Our breaker is racked into its cubicle by a screw that turns in a locked crossbeam. This part is the beam's centre: it holds the screw's journal and passes its thrust to two arms. Heights count from the screw's axis, depths from the front thrust collar's rear face.

- Screw: 18 mm journal, with a flat 3.5 mm above the axis at depth 40.
- Thrust collars: 26 mm in diameter, edges chamfered 0.5 mm, faces 85.2 mm apart.
- Arms: 8 mm plate, 85 mm deep, one to each side at axis height. The cubicle holds them 600 mm out.
- Bolt tails: 8 mm wide, 6 mm high, centred 7 mm up at depth 40. They slide in from both sides, and must stop the screw by its flat unless both bolts are home.
- Room: 20 mm above the axis, 23 mm below.

With 25 N m on the crank, a 4 mm lead and about 20% efficiency, a jammed truck gives 2π x 25 / 0.004 x 0.2, nearly 8 kN. 800 a year, indoors.

Thrust, locking and the joint to the arms all meet here, so it is a solid block: S355 flat bar, 40 mm wide, 30 mm high and 85 mm long. Its ends are milled as thrust faces and leave 0.2 mm of play between the collars. On a collar's ring, 236 mm² inside its chamfer, 8 kN is 34 MPa.

Each arm takes 4 kN at 600 mm, so the block is bent with 2,400 N m. Above and below the bore 6 mm of steel remain, 12 x 85² / 6 = 14,450 mm³, and the stress is 166 MPa. S355 has room for that.

An 11 mm cross hole passes the bolt tails, whose diagonal is 10 mm. It cuts into the bore, so a tail that is drawn inward lies over the screw's flat and keeps it from turning.

The 18 mm bore is reamed after the arms are welded on, because welding distorts it. The beam is then zinc plated.

The model, in FreeCAD:

```python
"""Screw housing.

The origin lies on the screw's axis in the block's front face. Z is the depth, and -Y is up.
RACK_Z and BEAM_TOP are heights from the underside of the truck's frame, BEAM_Y and BOLT_Y depths from its front cover; only their differences count here.
"""

import FreeCAD as App
import Part
from FreeCAD import Vector

O = Vector(0, 0, 0)
X = Vector(1, 0, 0)
RACK_Z = -25
RACK_JOURNAL = 18
BEAM_Y = 75
BEAM_W = 85
BEAM_T = 8
BEAM_TOP = RACK_Z + BEAM_T / 2
HOUSING_W = 40
HOUSING_H = 30
BOLT_Y = 115
BOLT_T = 6
BOLT_TAIL_HOLE = 11


def drill(shape, d, depth, along, *places):
    """Holes from each place along one direction."""
    return shape.cut([Part.makeCylinder(d / 2, depth, place, along) for place in places])


def holes(shape, d, *places):
    """Holes right through, along Z."""
    box = shape.BoundBox
    starts = [Vector(place.x, place.y, box.ZMin - 1) for place in places]
    return drill(shape, d, box.ZLength + 2, Vector(0, 0, 1), *starts)


housing = Part.makeBox(HOUSING_W, HOUSING_H, BEAM_W, Vector(-HOUSING_W / 2, -HOUSING_H / 2, 0))
housing = holes(housing, RACK_JOURNAL, O)
housing = drill(housing, BOLT_TAIL_HOLE, HOUSING_W, X,
                Vector(-HOUSING_W / 2, RACK_Z - BEAM_TOP - BOLT_T / 2, BOLT_Y - BEAM_Y))

result = housing
Part.show(result)
```
